- Holds the outside controls under a small helicopter's belly: two toggle switches with 6 mm necks, one M12 payload socket, and a hanging whip aerial with an M4 stud and an 11 mm foot.
- It bolts up against two rails, each 12.7 mm wide, with centres 84 mm either side of the centre plane.
- M4 bolts pass through the rails 20 and 87 mm behind the mast.
- A radio ends 132 mm behind the mast, and another plate begins at the mast itself.
- Switch bodies are 13 x 12 mm and stand behind the panel.
- Pushing a plug home puts 50 N on the socket.
- Rain, vibration and gloved hands.
- Every gram counts. 20 a year.

A flat plate does this job, so it is laser-cut from 2.28 mm 6061-T6 and anodised, with no bends. It measures 120 x 184 mm, which covers both rails and leaves 7 mm to the radio and 5 mm to the next plate.

Two windows, each 124 mm long, take out weight. Between them a 42 mm strip carries all the controls. The switches sit together on the right, 24 mm apart, the socket is 42 mm to the left, and the aerial hangs on the centre plane between them.

Take the strip alone as a beam 168 mm long between the rails. The 50 N push at the socket gives 50 x 126 x 42 / 168 = 1,575 N mm. Across the 12.3 mm hole the section modulus is 29.7 x 2.28² / 6 = 25.7 mm³, so the stress is 61 MPa, well under the alloy's yield.

The bolt and stud holes are 4.5 mm and the switch holes 6.3 mm.

The model, in build123d:

```python
"""Service panel."""

import math
from build123d import *

X, Y, Z = Vector(1, 0, 0), Vector(0, 1, 0), Vector(0, 0, 1)
SIDES = (-1, 1)  # right, left
CLEAR = {3: 3.4, 4: 4.5, 5: 5.5, 6: 6.6}
SHEET = 2.28
LEG_X = (-87, 167)
RAIL_Y = 84
PANEL_X = (-125, -5)
PANEL_SCREW = -20
SWITCHES, SOCKET, PANEL_AERIAL = [(-48, -54), (-48, -30)], (-48, 42), (-53, 0)


def aim(at, z_dir=Z, x_dir=None):
    """The place whose origin is `at` and whose z (and x) axis points that way."""
    z_dir = Vector(z_dir).normalized()
    x_dir = Vector(x_dir) if x_dir is not None else X if abs(z_dir.X) < 0.9 else Y
    return Location(Plane(at, x_dir - z_dir * x_dir.dot(z_dir), z_dir))


def outline(points):
    """A closed outline through (u, v) or (u, v, corner radius)."""
    corners = [Vector(p[0], p[1]) for p in points]
    edges, marks = [], []
    for k, p in enumerate(points):
        here, radius = corners[k], p[2] if len(p) > 2 else 0
        back, on = (corners[k - 1] - here).normalized(), (corners[(k + 1) % len(points)] - here).normalized()
        half = math.acos(max(-1, min(1, back.dot(on)))) / 2
        run = radius / math.tan(half) if radius else 0
        marks.append((here + back * run, here + on * run))
        if radius:
            edges.append(Edge.make_three_point_arc(marks[-1][0], here + (back + on).normalized() * (radius / math.sin(half) - radius), marks[-1][1]))
    edges += [Edge.make_line(a[1], b[0]) for a, b in zip(marks, marks[1:] + marks[:1]) if (a[1] - b[0]).length > 1e-6]
    face = Face(Wire(edges))
    return Sketch([face if face.normal_at().Z > 0 else -face])


def oblong(u0, u1, v0, v1, radius=0):
    return [(u0, v0, radius), (u1, v0, radius), (u1, v1, radius), (u0, v1, radius)]


def slab(axis, start, end, shape, mode=Mode.ADD):
    """Extrudes an outline or sketch along "X" (drawn in y, z), "Y" (x, z) or "Z" (x, y)."""
    plane, way = {"X": (Plane.YZ, X), "Y": (Plane.XZ, Y), "Z": (Plane.XY, Z)}[axis]
    sketch = outline(shape) if isinstance(shape, (list, tuple)) else shape
    extrude(Pos(way * start) * (plane * sketch), amount=end - start, dir=way, mode=mode)


def chamfered(section):
    """(r, z) or (r, z, chamfer) as plain corners."""
    out = []
    for k, p in enumerate(section):
        here = Vector(p[0], p[1])
        ends = [here + (Vector(*q[:2]) - here).normalized() * p[2] for q in (section[k - 1], section[(k + 1) % len(section)])] if len(p) > 2 and p[2] else [here]
        out += [(round(e.X, 4), round(e.Y, 4)) for e in ends]
    return out


def spun(section, places=(Location(),), mode=Mode.ADD):
    """Revolves a half section (r, z) about z, at each of the places."""
    solid = Solid.revolve(Face(Wire.make_polygon([(r, 0, z) for r, z in chamfered(section)])), 360, Axis.Z)
    add([solid.moved(place) for place in places], mode=mode)


def ring_section(bore_d, outer_d, low, high, edge=0.3):
    return [(bore_d / 2, low, edge * bool(bore_d)), (outer_d / 2, low, edge), (outer_d / 2, high, edge), (bore_d / 2, high, edge * bool(bore_d))]


def peg(points, way, d, length, mode=Mode.ADD):
    spun(ring_section(0, d, 0, length, 0), [aim(p, way) for p in points], mode)


def bore(points, way, d, depth):
    """Plain holes that go in at the points, along way."""
    peg(points, way, d, depth, Mode.SUBTRACT)


with BuildPart() as panel:
    slab("Z", 0, SHEET, oblong(*PANEL_X, -RAIL_Y - 8, RAIL_Y + 8, 4))
    slab("Z", 0, SHEET, oblong(PANEL_X[0] + 12, -76, -62, 62, 10), Mode.SUBTRACT)
    bore([(x, i * RAIL_Y, 0) for x in (LEG_X[0], PANEL_SCREW) for i in SIDES] + [(*PANEL_AERIAL, 0)], Z, CLEAR[4], SHEET)
    slab("Z", 0, SHEET, oblong(-34, -13, -62, 62, 8), Mode.SUBTRACT)
    bore([(x, y, 0) for x, y in SWITCHES], Z, 6.3, SHEET)
    bore([(*SOCKET, 0)], Z, 12.3, SHEET)

result = panel.part
```
